Design the upper half of the housing at a spray drone's arm end. Datum: motor axis and arm-tube axis; x outward, z up. The 40 mm tube ends at x −50, with 18 mm lead holes on top at −155 and −75, where rubber glands seal round the leads in your half. The lower half meets yours at z 0; M4 screws come up at x −164 and −57, y ±26. The motor, 92 mm across, seats at z 24 on a 30 × 2 mm pilot; its M4 screws pass both halves at x ±20, y ±26.5, its leads at x 36. Round those screws, lands on the lower half rise to z 0.2. A 101 × 41 mm controller board centres on x −115.5, underside z 25.5, M3 screws ±45 and ±15.5 from there. It needs cooling over 44 × 16 mm at x −108 through a 1.5 mm pad. A lid seals at z 32. A lamp plugs into a 40 mm bore at x 50. Thrust 139 N, torque 5.5 N m; hosed daily. 12,000 a year.

It has to be clamp, motor mount, sealed box and heat sink together, and at 12,000 a year a die casting in A380 does all four. Splitting it at the tube's axis lets the half barrel draw without slides. The barrel is 2 mm thick and grips the tube from x −170 to −50. At the tube's end thrust leaves only 139 × 0.05 = 7 N m.

The face stands 0.4 mm above the axis, so the halves can pinch the tube. The clamp screws' ears are tapped 9 mm deep. A band of 25 mm radius ties the outboard pair across the barrel; the box's end wall ties the inboard pair. Webbed posts carry the motor's screws up to its seat.

Inboard, walls 2.5 mm thick at the rim surround the board. A land rises from the barrel to z 24.3, which leaves 1.2 mm and squeezes the 1.5 mm pad, so heat passes straight into the casting.

The model, in CadQuery:

```python
"""Pod."""

import math
import cadquery as cq

TUBE_D = 40
DRAFT = 1  # the box's outside, the ears and the barrel's ends
CAST_DRAFT = 2  # posts, pads and cores
M4_CLEAR = 4.5
COARSE = {3: 0.5, 4: 0.7, 5: 0.8, 6: 1}  # ISO 261 pitches
POD_START, POD_END, POD_R, POD_GAP = -170, 50, 22, 0.4
BOX_END, BOX_HALF, BOX_TOP, BOX_FLOOR, BOX_WALL = -61, 25, 32, 14, 2.5
EAR_XS = (-164, -57)
EAR_Y = 26
EAR_W = 12
EAR_H = 14
BAND_R = 25
BOSS_D = 10
SADDLE, RAIL = (24, 28), (25, 5)  # width and top of the saddle behind the box; half width and top of the rail along the barrel
MOTOR_SCREW = (20, 26.5)
SEAT_Z = 24
PILOT_D = 30
FEED_X, PHASE_X, LEAD_D, STATOR_LEAD_X = -155, -75, 18, 33  # lead holes that the plugs pass
ESC_X = -115.5
ESC_Z = 25.5
ESC_SCREW = (45, 15.5)
HEAT_PAD, HEAT_PAD_X, HEAT_GAP = (44, 16, 1.5), -108, 1.2
UP, DOWN = (0, 0, 1), (0, 0, -1)


def tan(degrees):
    return math.tan(math.radians(degrees))


def corners(x, y):
    return [(x, y), (-x, y), (-x, -y), (x, -y)]


def revolved(profile, at, way):
    """A solid of revolution about an axis, from its (radius, height) corners."""
    solid = cq.Workplane("XZ").polyline(profile).close().revolve(360, (0, 0, 0), (0, 1, 0))
    return cq.Workplane(obj=solid.val().moved(cq.Plane(at, normal=way).location))


def post(at, d, length, draft=0, way=UP):
    """A round post that narrows by its draft from its foot."""
    return revolved([(0, 0), (d / 2, 0), (d / 2 - length * tan(draft), length), (0, length)], at, way)


def block(centre, size, height, draft=0, radius=0):
    """A rectangular pad from the height of its centre, up or down, that narrows by its draft."""
    plan = cq.Sketch().rect(*size)
    if radius:
        plan = plan.vertices().fillet(radius)
    pad = cq.Workplane("XY").placeSketch(plan).extrude(abs(height), taper=draft)
    if height < 0:
        pad = pad.rotate((0, 0, 0), (1, 0, 0), 180)
    return pad.translate(centre)


def tapped(at, along, size, thread):
    """The cutter of a blind tapped hole, drilled three pitches deeper than its thread."""
    r = round(size - COARSE[size], 2) / 2
    depth = thread + 3 * COARSE[size]
    return revolved(
        [(0, -1), (size / 2, -1), (size / 2, thread), (r, thread), (r, depth), (0, depth + r / tan(59))], at, along
    )


EARS = [(x, y) for x in EAR_XS for y in (EAR_Y, -EAR_Y)]
ESC_SCREWS = [(ESC_X + x, y) for x, y in corners(*ESC_SCREW)]
POD_MOUTHS = [(FEED_X, LEAD_D), (PHASE_X, LEAD_D), (STATOR_LEAD_X, LEAD_D), (0, PILOT_D + 0.1)]  # for the leads and the motor's pilot
BOX_X, BOX_L = (POD_START + BOX_END) / 2, BOX_END - POD_START
BOX_MOUTH = [size - 2 * (BOX_TOP - POD_GAP) * tan(DRAFT) for size in (BOX_L, 2 * BOX_HALF)]


def half_pipe():
    """One half of the pod's barrel, solid, with draft on its ends."""
    pipe = post((POD_START - 1, 0, 0), 2 * POD_R, POD_END - POD_START + 2, way=(1, 0, 0))
    return pipe.intersect(
        block(((POD_START + POD_END) / 2, 0, POD_GAP), (POD_END - POD_START, 3 * POD_R), 2 * POD_R, DRAFT)
    )


def ear_slots(height):
    return (
        cq.Workplane("XY", origin=(0, 0, POD_GAP))
        .pushPoints([(x, 0) for x in EAR_XS])
        .slot2D(2 * EAR_Y + EAR_W, EAR_W, 90)
        .extrude(height, taper=DRAFT)
    )


def ears():
    """Lugs for the screws that clamp the tube; a band round the barrel ties each pair, until the tub cuts the inboard one back to the box's end wall."""
    band = post((POD_START - 1, 0, 0), 2 * BAND_R, POD_END - POD_START, way=(1, 0, 0))
    return band.intersect(ear_slots(BAND_R + 1)).union(ear_slots(EAR_H - POD_GAP))


tub = block((BOX_X, 0, BOX_TOP), [size - 2 * BOX_WALL for size in BOX_MOUTH], BOX_FLOOR - BOX_TOP, CAST_DRAFT + 0.2, 2.5)
tub = tub.cut(half_pipe())
for x, y in ESC_SCREWS:
    tub = tub.cut(post((x, y, BOX_FLOOR - 1), 8, ESC_Z - BOX_FLOOR + 1, CAST_DRAFT))
tub = tub.cut(
    block((HEAT_PAD_X, 0, POD_R - 3), (HEAT_PAD[0] + 1, HEAT_PAD[1] + 1), ESC_Z - HEAT_GAP - POD_R + 3, 4, 2)
)  # the land that cools the transistors

pod = (
    half_pipe()
    .union(block((BOX_X, 0, POD_GAP), (BOX_L, 2 * BOX_HALF), BOX_TOP - POD_GAP, DRAFT, 5))
    .union(ears())
)

# Posts beside the barrel, each tied to it by a web.
for x, y in corners(*MOTOR_SCREW):
    pod = pod.union(post((x, y, POD_GAP), BOSS_D, SEAT_Z - POD_GAP, CAST_DRAFT))
    pod = pod.union(block((x, math.copysign(abs(y) - 6, y), POD_GAP), (4.5, 12), SEAT_Z - POD_GAP, CAST_DRAFT))

pod = (
    pod.union(block((EAR_XS[1] + 1, 0, EAR_H), (EAR_W + 2, SADDLE[0]), SADDLE[1] - EAR_H, CAST_DRAFT, 2))
    .union(
        block(
            ((EAR_XS[1] + POD_END - 4) / 2, 0, POD_GAP),
            (POD_END - 4 - EAR_XS[1], 2 * RAIL[0]),
            RAIL[1] - POD_GAP,
            CAST_DRAFT,
            3,
        )
    )
    .union(post((0, 0, 12), PILOT_D + 7, SEAT_Z - 12, CAST_DRAFT))
    .cut(tub)
    .cut(post((POD_START - 5, 0, 0), TUBE_D, POD_END - POD_START + 10, way=(1, 0, 0)))
)

for x, d in POD_MOUTHS:
    pod = pod.cut(post((x, 0, SEAT_Z + 1), d, 20, -3, DOWN))
for x, y in corners(*MOTOR_SCREW):
    for way in (UP, DOWN):
        pod = pod.cut(post((x, y, SEAT_Z / 2), M4_CLEAR - 0.1, SEAT_Z / 2, -CAST_DRAFT, way))
for x, y in EARS:
    pod = pod.cut(post((x, y, POD_GAP), 3, EAR_H - 5, CAST_DRAFT))  # cored for the tapping drill
    pod = pod.cut(tapped((x, y, POD_GAP), UP, 4, 9))
for x, y in ESC_SCREWS:
    pod = pod.cut(tapped((x, y, ESC_Z), DOWN, 3, 7))

result = pod
```
